This housing joins a robot's upper arm to its forearm and contains the elbow motor. From the elbow axis, x points forward, z up and y to the drive side. It swings between cheeks 126 mm apart. On the drive side it takes a motor cup with a 93 mm spigot and twelve M4 on 102 mm; the motor reaches across and into a hollow axle on the other side, which has an 80 mm spigot, a 110 × 5 mm flange and six M4 on 98 mm. The forearm rolls about a line at z 35: its reducer's output faces back at x 100, with a 60 mm pilot, sixteen M3 on 54 mm and a 65 × 75 × 7 seal, and its root begins at x 121. Wires pass through that reducer's centre, in a tube whose 40 mm flange sits on the output; inside the housing three brackets hold them, each on two M3 screws put in through the sides from outside. A 4 mm dowel at x 51 clocks the motor cup, and on the axle's side an M8 screw at x 61 is the elbow's stop pin. Notches for a 6 mm key mark the zero of both joints. A straight driver and a hand must get in from behind, and splash must not. Peaks are 157 N m at the elbow and 43 in roll; 300 yearly.

Two crossing drives and a hollow between them call for a cored casting: A356 in sand, milled from both sides and the nose, then painted.

The sides stand at ±61.5 mm and clear the cheeks by 1.5. They are 12 mm thick, which makes the motor cup's M4 threads three diameters deep, while most of the skin is 4.5 mm, and 4 under the seat round the rear opening. The nose is a solid ring round the roll reducer, about 25 mm thick as cast, which the foundry must feed or chill. The motor cup's bore and the axle's pilot are bored in line, so that reducer and far bearing share one axis.

The nose ends at x 120, 1 mm from the forearm. The wall on the roll output is 7 mm thick. If the elbow's peak bends that joint, each M3 takes up to 4 × 157 / (16 × 0.054) = 727 N.

Those screws are driven from behind before the elbow motor goes in. A 92 × 84 mm opening in the back spans their whole circle and later admits a hand to the wires. Round it lies a cylindrical seat of 70.5 mm radius with six M3 threads, for a rolled cover and its seal.

CAD program (CadQuery, mm):

```python
"""Elbow housing."""

import math
import cadquery as cq

ELBOW_OFFSET = 35
DRAFT = 1.3  # degrees, from the parting plane y = 0
STOCK = 2
LEAD_IN = 0.5
DOWEL_PRESS = 0.02  # the hole that keeps an m6 dowel is reamed so much under size
PITCH = {3: 0.5}
TAP_DRILL = {3: 2.5}
CLEAR = {3: 3.4}
COUNTERBORE = {3: 6.2}
PIN_D = 4
PIN_SUNK = 4.5
ZERO_W, ZERO_L = 6, 4
ZERO_FLOOR = {"J3": 68, "J4": 57.5}  # from the axis
ELBOW_ROWS = [(0, -73, 73, 90, 8, 8, 0), (36, -65, 81, 73, 7, 3.4, 0), (60, -49, 87, 64, 4, 2.4, 6),
              (88, -34, 92, 60, 2.4, 2.1, 22), (126, -25, 97, 61, 2, 2, 37)]
ELBOW_GAP = 63
ELBOW_WALL, ELBOW_HALF, NOSE_X = 4.5, ELBOW_GAP - 1.5, 120
HATCH_ANGLE, HATCH_SPAN, HATCH_HALF, HATCH_R, HATCH_WALL = 147, 100, 56.5, 70.5, 4
HATCH_OPENING, HATCH_CORNER, HATCH_SCREW_Y, HATCH_SCREW_STEP = (92, 84), 12, 52.5, 43
FOREARM_X = NOSE_X + 1

J3_PCD, J3_COUNT, J3_THREAD = 102, 12, 4
J4_OD, J4_HEIGHT = 80, 21  # height of the output face
J4_OUT_D, J4_OUT_PCD, J4_OUT_COUNT = 60, 54, 16
OUTPUT_PILOT = 2.5  # depth of the recess that centres a link on an output
IDLER_BORE, IDLER_FLANGE_D, IDLER_FLANGE_T = 80, 110, 5
IDLER_PCD, IDLER_COUNT, IDLER_THREAD = 98, 6, 4
IDLER_START = 0.25  # share of a pitch by which the screws are turned, to clear what is fixed behind the wall
SEAL_17 = (65, 75, 7)
J3_SPIGOT = 93
J4_OUT = FOREARM_X - J4_HEIGHT
J4_HUB = 7
J4_TUBE_D = 40
STOP_RADIUS, STOP_THREAD = 61, 8
ELBOW_BRACKET_HOLES = [(15, 5), (15, -5)]
PLUG_BRACKET_HOLES = [(10, -6), (19, -6)]
HATCH_BRACKET_HOLES = [(9.5, 5), (9.5, -5)]
ELBOW_BRACKET_SPOT, HATCH_BRACKET_SPOT, PLUG_BRACKET_SPOT = (-18, 36), (-48, 12), (-50.5, 11)
ALONG_X = cq.Location(cq.Plane((0, 0, 0), (0, 0, 1), (1, 0, 0)))
SLOPE = math.tan(math.radians(DRAFT))
FAR = 700


def quarter(at, mid, edge, half, n, side):
    """A quarter of a section, from the parting line to the widest line. n = 2 is an ellipse, 6 nearly square."""
    reach, way, lean = abs(edge - mid), math.copysign(1, edge - mid), SLOPE * min(n - 2, 1)
    points, step = [], math.pi / 16
    for k in range(9):
        c, s = abs(math.cos(k * step)), math.sin(k * step)
        size = (c ** n + s ** n) ** (-1 / n)
        y = half * s * size
        points.append(cq.Vector(mid + way * (reach - lean * y) * c * size, side * y, at))
    ways = [cq.Vector(-way * lean, side, 0) * (half * step), cq.Vector(-way, 0, 0) * ((reach - lean * half) * step)]
    return cq.Edge.makeSpline(points, tangents=ways, parameters=list(range(9)), scale=False)


def outline(at, low, high, half, n_low, n_high, mid):
    return [quarter(at, mid, edge, half, n, side)
            for edge, n, side in ((high, n_high, 1), (low, n_low, 1), (low, n_low, -1), (high, n_high, -1))]


def row_at(rows, at):
    """The section at any place, on curves through the rows that never overshoot and run level into the round end."""
    rates = [[(v - u) / (b[0] - a[0]) for u, v in zip(a, b)] for a, b in zip(rows, rows[1:])]
    level = [1, 0, 0, 0, 0, 0, 0]
    inner = [[2 * p * q / (p + q) if p * q > 0 else 0 for p, q in zip(a, b)] for a, b in zip(rates, rates[1:])]
    slopes = [level, *inner, rates[-1]]
    k = sum(row[0] < at for row in rows[1:-1])
    h = rows[k + 1][0] - rows[k][0]
    t = (at - rows[k][0]) / h
    return [(1 + 2 * t) * (1 - t) ** 2 * a + t * (1 - t) ** 2 * h * p + t * t * (3 - 2 * t) * b + t * t * (t - 1) * h * q
            for a, b, p, q in zip(rows[k], rows[k + 1], slopes[k], slopes[k + 1])]


def sculpt(rows, wall=0):
    """A smooth solid along z; its start is closed by half a turn about y. With a wall: the room inside."""
    length = rows[-1][0] - rows[0][0]
    count = max(round(length / 26), 8)
    places = sorted([*range(count + 1), 0.12, 0.45])
    laid = [row_at(rows, rows[0][0] + length * k / count) for k in places]
    for row in laid:
        ahead = row_at(rows, row[0] + 0.001)
        for i, way in ((1, 1), (2, -1), (3, -1)):
            row[i] += way * wall * math.hypot(1, round((ahead[i] - row[i]) / 0.001, 2))
    loft = cq.Solid.makeLoft([cq.Wire.assembleEdges(outline(*row)) for row in laid])
    start, mid = laid[0][0], laid[0][6]
    upper, lower = outline(*laid[0])[::3]
    axis = cq.Edge.makeLine(upper.endPoint(), lower.endPoint())
    section = cq.Face.makeFromWires(cq.Wire.assembleEdges([upper, axis, lower]))
    cap = cq.Solid.revolve(section, 180, cq.Vector(mid, 0, start), cq.Vector(mid, 1, start))
    faces = [f for f in loft.Faces() if f.Center().z > start + 1]
    faces += [f for f in cap.Faces() if f.geomType() != "PLANE"]
    return cq.Solid.makeSolid(cq.Shell.makeShell(faces))


def elbow_skin(wall=0):
    return cq.Workplane(obj=sculpt(ELBOW_ROWS, wall).moved(ALONG_X))


def slab(end, half):
    """All that lies before x = end and within half of the parting plane."""
    return cq.Workplane("YZ", origin=(end, 0, 0)).rect(2 * half, 2 * FAR).extrude(-FAR)


def at_hatch(tool, turn=0):
    """Turns a tool from +z to the hatch."""
    return tool.rotate((0, 0, 0), (0, 1, 0), 90 - HATCH_ANGLE + turn)


def arch(inner, outer, span, half):
    """Part of a tube about y, span degrees wide, with its crown on the hatch."""
    strip = cq.Workplane("YZ").polyline([(-half, inner), (half, inner), (half, outer), (-half, outer)]).close()
    return at_hatch(strip.revolve(span, (0, 0), (1, 0)), -span / 2)


def ring(pcd, count, start=0.5):
    """A circle of holes, the first a share of a pitch from the first axis."""
    angles = [2 * math.pi * (k + start) / count for k in range(count)]
    return [(pcd / 2 * math.cos(a), pcd / 2 * math.sin(a)) for a in angles]


def drilled(top, floor, d, spots):
    """Holes along y, from top to floor, at (x, z) spots."""
    return cq.Workplane("XZ", origin=(0, top, 0)).pushPoints(spots).circle(d / 2).extrude(top - floor)


def blind_hole(d, depth, core, deep):
    """A hole down from z = 0, with the end of its core drill below."""
    return (
        cq.Workplane("XZ")
        .polyline([(0, 0), (d / 2, 0), (d / 2, -depth), (core / 2, -depth), (core / 2, -deep), (0, -deep - 0.3 * core)])
        .close()
        .revolve(360, (0, 0), (0, 1))
    )


ELBOW_SIDE_WALL, ELBOW_BRACKET_GRIP = 12, 3.8
ELBOW_INSIDE = ELBOW_HALF - ELBOW_SIDE_WALL
ELBOW_BRACKET_SCREWS = [(ELBOW_BRACKET_SPOT[0] + across, ELBOW_BRACKET_SPOT[1] + along) for along, across in ELBOW_BRACKET_HOLES]
HATCH_BRACKET_SCREWS = [(HATCH_BRACKET_SPOT[0] + across, HATCH_BRACKET_SPOT[1] + along) for along, across in HATCH_BRACKET_HOLES]
PLUG_BRACKET_SCREWS = [(PLUG_BRACKET_SPOT[0] + across, PLUG_BRACKET_SPOT[1] - along) for along, across in PLUG_BRACKET_HOLES]


def hatch_opening():
    """The cored opening and its print, with draft to both sides."""
    ridge, half = (size / 2 for size in HATCH_OPENING)
    side = [(ridge - half * SLOPE, -half), (ridge, 0), (ridge - half * SLOPE, half)]
    plan = cq.Workplane("XY", origin=(0, 0, 30)).polyline([*side, *[(-x, -y) for x, y in side]]).close()
    return at_hatch(plan.extrude(62).edges("|Z").edges("<Y or >Y").fillet(HATCH_CORNER))


def elbow_housing_room():
    return (
        elbow_skin(ELBOW_WALL)
        .intersect(slab(J4_OUT - J4_HUB - STOCK, ELBOW_INSIDE))
        .faces("%PLANE").edges().fillet(3)
        .cut(arch(HATCH_R - HATCH_WALL, HATCH_R + 10, HATCH_SPAN + 10, ELBOW_HALF))
    )


housing = (
    elbow_skin()
    .intersect(slab(NOSE_X, ELBOW_HALF))
    .cut(arch(HATCH_R, HATCH_R + 10, HATCH_SPAN + 2, HATCH_HALF + 1.2))
    .cut(elbow_housing_room())
    .cut(hatch_opening())
)

# J3 adapter bore H7
r = J3_SPIGOT / 2
adapter_bore = (
    cq.Workplane("XY")
    .polyline([(0, ELBOW_HALF), (r + LEAD_IN, ELBOW_HALF), (r, ELBOW_HALF - LEAD_IN),
               (r, ELBOW_INSIDE - 1), (0, ELBOW_INSIDE - 1)])
    .close()
    .revolve(360, (0, 0), (0, 1))
)

# J3 axle flange seat and axle pilot H7
r, seat = (IDLER_FLANGE_D + 0.5) / 2, IDLER_FLANGE_T - ELBOW_HALF
axle_bore = (
    cq.Workplane("XY")
    .polyline([(0, -ELBOW_HALF), (r + LEAD_IN, -ELBOW_HALF), (r, LEAD_IN - ELBOW_HALF), (r, seat),
               (IDLER_BORE / 2, seat), (IDLER_BORE / 2, 1 - ELBOW_INSIDE), (0, 1 - ELBOW_INSIDE)])
    .close()
    .revolve(360, (0, 0), (0, 1))
)

housing = (
    housing
    .cut(adapter_bore)
    .cut(axle_bore)
    # J3 reducer threads, axle threads, stop screw thread
    .cut(drilled(ELBOW_HALF, ELBOW_INSIDE, J3_THREAD, ring(J3_PCD, J3_COUNT)))
    .cut(drilled(seat, -ELBOW_INSIDE, IDLER_THREAD, ring(IDLER_PCD, IDLER_COUNT, IDLER_START)))
    .cut(drilled(-ELBOW_HALF, -ELBOW_INSIDE, STOP_THREAD, [(STOP_RADIUS, 0)]))
)

# J3 adapter dowel hole
dowel_d, dowel_depth = PIN_D - DOWEL_PRESS, PIN_SUNK + 0.5
housing = housing.cut(
    blind_hole(dowel_d, dowel_depth, round(dowel_d - 0.2, 1), dowel_depth + 1)
    .rotate((0, 0, 0), (1, 0, 0), -90)
    .translate((J3_PCD / 2, ELBOW_HALF, 0))
)

# Screws from outside hold a bracket against the inside of a side wall.
head = ELBOW_INSIDE + ELBOW_BRACKET_GRIP
for side, spots in ((-1, ELBOW_BRACKET_SCREWS + HATCH_BRACKET_SCREWS), (1, PLUG_BRACKET_SCREWS)):
    housing = (
        housing
        .cut(drilled(side * ELBOW_HALF, side * head, COUNTERBORE[3], spots))
        .cut(drilled(side * head, side * ELBOW_INSIDE, CLEAR[3], spots))
    )

# The stepped recess over the J4 reducer: room for its flange screws, the lip seal's seat and the output's pilot;
# then the cable tube seat and the screw face behind it
pilot, lip = J4_OUT + OUTPUT_PILOT, J4_OUT + OUTPUT_PILOT + SEAL_17[2]
profile = [(NOSE_X, 0)]
for top, floor, d in ((NOSE_X, lip, J4_OD + 3), (lip, pilot, SEAL_17[1]), (pilot, J4_OUT, J4_OUT_D),
                      (J4_OUT, J4_OUT - J4_HUB, J4_TUBE_D)):
    profile += [(top, d / 2 + LEAD_IN), (top - LEAD_IN, d / 2), (floor, d / 2)]
back, r = J4_OUT - J4_HUB, (J4_OUT_PCD + 8) / 2
profile += [(back, r), (back - 4, r), (back - 4, 0)]
output_recess = cq.Workplane("XZ", origin=(0, 0, ELBOW_OFFSET)).polyline(profile).close().revolve(360, (0, 0), (1, 0))

output_holes = (
    cq.Workplane("YZ", origin=(back, 0, ELBOW_OFFSET))
    .pushPoints(ring(J4_OUT_PCD, J4_OUT_COUNT))
    .circle(CLEAR[3] / 2)
    .extrude(J4_HUB)
)

# One half of each joint's zero mark, in the rim of the face
j3_notch = (
    cq.Workplane("XZ", origin=(0, ELBOW_HALF + 1, ZERO_FLOOR["J3"] + 5))
    .rect(ZERO_W, 10)
    .extrude(ZERO_L + 1)
    .edges("|Y").fillet(1.6)
)
j4_notch = (
    cq.Workplane("YZ", origin=(NOSE_X + 1, 0, ELBOW_OFFSET - ZERO_FLOOR["J4"] - 5))
    .rect(ZERO_W, 10)
    .extrude(-ZERO_L - 1)
    .edges("|X").fillet(1.6)
)

housing = housing.cut(output_recess).cut(output_holes).cut(j3_notch).cut(j4_notch)

# hatch threads
hatch_thread = blind_hole(3, 6, TAP_DRILL[3], 6 + 2 * PITCH[3])
for k in (-1, 0, 1):
    for s in (1, -1):
        screw = hatch_thread.translate((0, s * HATCH_SCREW_Y, HATCH_R + 0.5))
        housing = housing.cut(at_hatch(screw, k * HATCH_SCREW_STEP))

result = housing
```
